A curved sheet guard behind a sprayer's front wheel keeps mud off the battery. It needs a support from the fork.

Origin on the front axle; heights are upward, distances rearward.
- Fork leg: steel box tube, rear face 60 mm behind the axle. From a height of 292 mm up, a 6 mm gusset covers this face.
- Guard: inside radius 340 mm about the axle, from 15° behind the top to 90°. It is 160 mm wide, and the support meets it close to its edge on the leg's side.
- Tyre: radius 300 mm. It runs more than 60 mm to the side of the support.
- Load: guard and caked mud, 5 kg, shaken at 3 g. This 150 N acts downward, 74 mm to the side of the support.

Sixty are made a year. It lives in mud and stones.

One flat plate can reach the whole length of the guard, where separate brackets would leave the sheet loose between them. Its outer edge is an arc of 340 mm radius from 15° to 90°, so it also sets the guard's curve for welding.

The root lies on the leg from 190 to 280 mm up, 12 mm below the gusset. Above that the edge steps back to 80 mm, which passes behind the gusset with 14 mm to spare.

The mud hangs to one side and twists the root: 150 N × 74 mm = 11 N m. On 90 × 3 mm that gives 3 × 11,100 / (90 × 3²) = 41 MPa, so 3 mm of S235 will do. Toward its lower end the plate tapers to 25 mm, as little load is left there. It is laser-cut without a bend, welded to leg and guard, and coated with the fork.

CAD program (FreeCAD, mm):

```python
"""Mudguard stay. Origin on the front axle, x up, y back."""

import FreeCAD as App
import Part
from FreeCAD import Vector
from math import cos, radians, sin

FORK_BOX_W = 120  # box tube: w along y
SHEET = 3
FRONT_R = 300
MUDGUARD_R = FRONT_R + 40
MUDGUARD_ARC = (15, 90)


def polar(r, angle):
    return Vector(r * cos(radians(angle)), r * sin(radians(angle)), 0)


leg, (start, end) = FORK_BOX_W / 2, MUDGUARD_ARC
outline = Part.makePolygon([
    polar(MUDGUARD_R, end),
    polar(MUDGUARD_R - 25, end),
    Vector(190, leg + 60, 0),
    Vector(190, leg, 0),
    Vector(280, leg, 0),
    Vector(280, leg + 20, 0),
    polar(MUDGUARD_R, start),
])
arc = Part.Arc(polar(MUDGUARD_R, start), polar(MUDGUARD_R, (start + end) / 2), polar(MUDGUARD_R, end))
face = Part.Face(Part.Wire(outline.Edges + [arc.toShape()]))
face.translate(Vector(0, 0, -SHEET / 2))

result = face.extrude(Vector(0, 0, SHEET))
Part.show(result)
```
